- Closes the rear end of the right-hand skirt on a tracked robot and ties it to the hull; the skirt's last other screw is 540 mm further forward.
- Datum: x back from the skirt's front, y out from the centre line, z up from the skirt's ledge.
- The side panel ends at (1,705, 700, −346), (1,705, 700, −138) and (1,664, 635, 0).
- A 2 mm steel tab from the hull stands in the plane x = 1,705, y = 438 to 570, z = −265 to −215. It has M6 clearance holes at y = 505 and 555, z = −240.
- Hull parts reach out to y = 468; stay outside them.
- Vibration, sand and sun.
- Make 40 a year.

The side panel's end has two straight edges, one upright and one leaning forward. Two flat facets continue them inward, with one bend between, in the same thin stock that suits a painted skirt: 1.2 mm DC01, laser cut and folded. It is welded to the side panel.

The lower facet stands upright at x = 1,705 and lies flat on the hull's tab. The upper one leans forward 41 mm over its 138 mm of height, up to the ledge. Both end at y = 480, which leaves 12 mm to the hull's parts.

Two holes at y = 505 and 555 take M6 screws through the tab, so the long skirt cannot flap at its rear end. They are 8 mm wide, because skirt and hull are separate weldments and their holes won't line up exactly. The bend also stiffens the panel against drumming.

The model, in CadQuery:

```python
"""Skirt tail right."""

from math import atan2, degrees, hypot, tan
import cadquery as cq

SKIN = 1.2
SKIN_R = 2
SKIRT_Y, SKIRT_L, BAND_Z = 700, 1705, (-298, -150)
BROW, CORNER, CORNER_Z, TAIL_Z = (94, 632), (165, 688), -24, (-347, -138)
TAIL = (1664, 480)
OUTRIGGER_Z = -240
TAIL_SCREWS = (505, 555)
LOOSE = 8  # the hole for an M6 screw where two weldments meet


def on_plane(a, b, c, x=None, y=None, z=None):
    """The point with two coordinates given that lies in the plane through a, b and c."""
    n = (cq.Vector(b) - cq.Vector(a)).cross(cq.Vector(c) - cq.Vector(a)).toTuple()
    known = [x, y, z]
    free = known.index(None)
    known[free] = a[free] - sum(n[k] * (known[k] - a[k]) for k in range(3) if k != free) / n[free]
    return tuple(known)


CHIN, BROW_END, LEDGE_START = (0, SKIRT_Y, BAND_Z[1]), (BROW[0], BROW[1], 0), (CORNER[0], CORNER[1], 0)
BAND_START, BAND_END = on_plane(CHIN, BROW_END, LEDGE_START, y=SKIRT_Y, z=CORNER_Z), (SKIRT_L, SKIRT_Y, TAIL_Z[1])
LEDGE_END = on_plane(LEDGE_START, BAND_START, BAND_END, x=TAIL[0], z=0)

# the ledge leans inwards from the top of the band
run, rise = SKIRT_L - TAIL[0], -TAIL_Z[1]
slope = hypot(run, rise)
angle = atan2(run, rise)
setback = SKIN_R * tan(angle / 2)
bend_y = SKIRT_Y - (SKIRT_Y - LEDGE_END[1]) * setback / slope
bend_z = TAIL_Z[1] - setback

band = (
    cq.Workplane("YZ", origin=(SKIRT_L, 0, 0))
    .polyline([(TAIL[1], TAIL_Z[0] + 1), (SKIRT_Y, TAIL_Z[0] + 1), (bend_y, bend_z), (TAIL[1], bend_z)])
    .close()
    .pushPoints([(y, OUTRIGGER_Z) for y in TAIL_SCREWS])
    .circle(LOOSE / 2)
    .extrude(SKIN)
)

bend = (
    cq.Workplane("XY", origin=(SKIRT_L, 0, bend_z))
    .polyline([(0, TAIL[1]), (SKIN, TAIL[1]), (SKIN, bend_y), (0, bend_y)])
    .close()
    .revolve(degrees(angle), (-SKIN_R, 1, 0), (-SKIN_R, 0, 0))
)

ledge = (
    cq.Workplane(cq.Plane(origin=(SKIRT_L, 0, TAIL_Z[1]), xDir=(0, 1, 0), normal=(rise, 0, run)))
    .polyline([(TAIL[1], setback), (bend_y, setback), (LEDGE_END[1], slope), (TAIL[1], slope)])
    .close()
    .extrude(SKIN)
)

result = band.union(bend, tol=1e-4).union(ledge, tol=1e-4)
```
